We bolt a nylon fork hub to an aluminium servo horn with four M2.5 screws on a 22 mm circle, and the joint passes up to 14 N m. Nylon creeps under a screw's preload, so each screw needs a hard path to the horn.

Take the horn's face as zero. The underside of the screw's head, 4.5 mm across, sits at 9 mm. The hub has a 4.0 mm hole from 0 to 8.2 mm, and above it a recess 5.5 mm across. The part must stay in the hub when the screw is out. Greasy, dusty surroundings. We need 132 a year.

Each screw's share is 14 / (4 × 0.011) = 320 N, and the clamping must run through metal. A steel sleeve exactly 9 mm long does that: the head presses on one end and the horn on the other.

Its 4.06 mm outside is a press fit in the 4.0 mm hole. A slim taper at the tip starts it straight. Against the nylon the side load gives 320 / (4.06 × 8.2) = 9.6 MPa. The bore is 2.6 mm, close round the screw. The fillet under an M2.5 cap screw's head may be 3.1 mm across, 0.5 more than the bore, so on a sharp edge the head could ride instead of lying flat. The bore therefore has a 0.3 mm chamfer at the flange end, 3.2 mm across at the face.

The flange, 5.2 mm across and 0.8 thick, fills the recess under the head. It also traps the hub against the horn, without squeezing it.

I turn it from 303 stainless bar, which cuts cleanly and doesn't rust. Facing, turning, drilling and parting happen in one holding, with the small end outward. The bore's chamfer is cut after parting, from the flange end.

The model, in OpenSCAD:

```openscad
// Drive sleeve. Pressed into the hub. Its screw clamps it to the horn, steel on aluminium, so that no preload rests on nylon.
// Here Z = 0 lies under the screw's head, and the horn's face is at Z = -9

$fn = 96;

horn_grip = 9;
sleeve_od = 4.06;
sleeve_id = 2.6;
sleeve_flange = [5.2, 0.8];  // diameter, thickness
sleeve_chamfer = 0.1;
sleeve_sink = 0.3;  // the bore's chamfer, which clears the fillet under the screw's head

flange = sleeve_flange[0];
thick = sleeve_flange[1];
r = sleeve_od / 2;
bore = sleeve_id / 2;

rotate_extrude()
    polygon([
        [bore, -sleeve_sink],
        [bore + sleeve_sink, 0],
        [flange / 2, 0],
        [flange / 2, -thick],
        [r, -thick],
        [r, 3 * sleeve_chamfer - horn_grip],
        [r - sleeve_chamfer, -horn_grip],
        [bore, -horn_grip]
    ]);
```
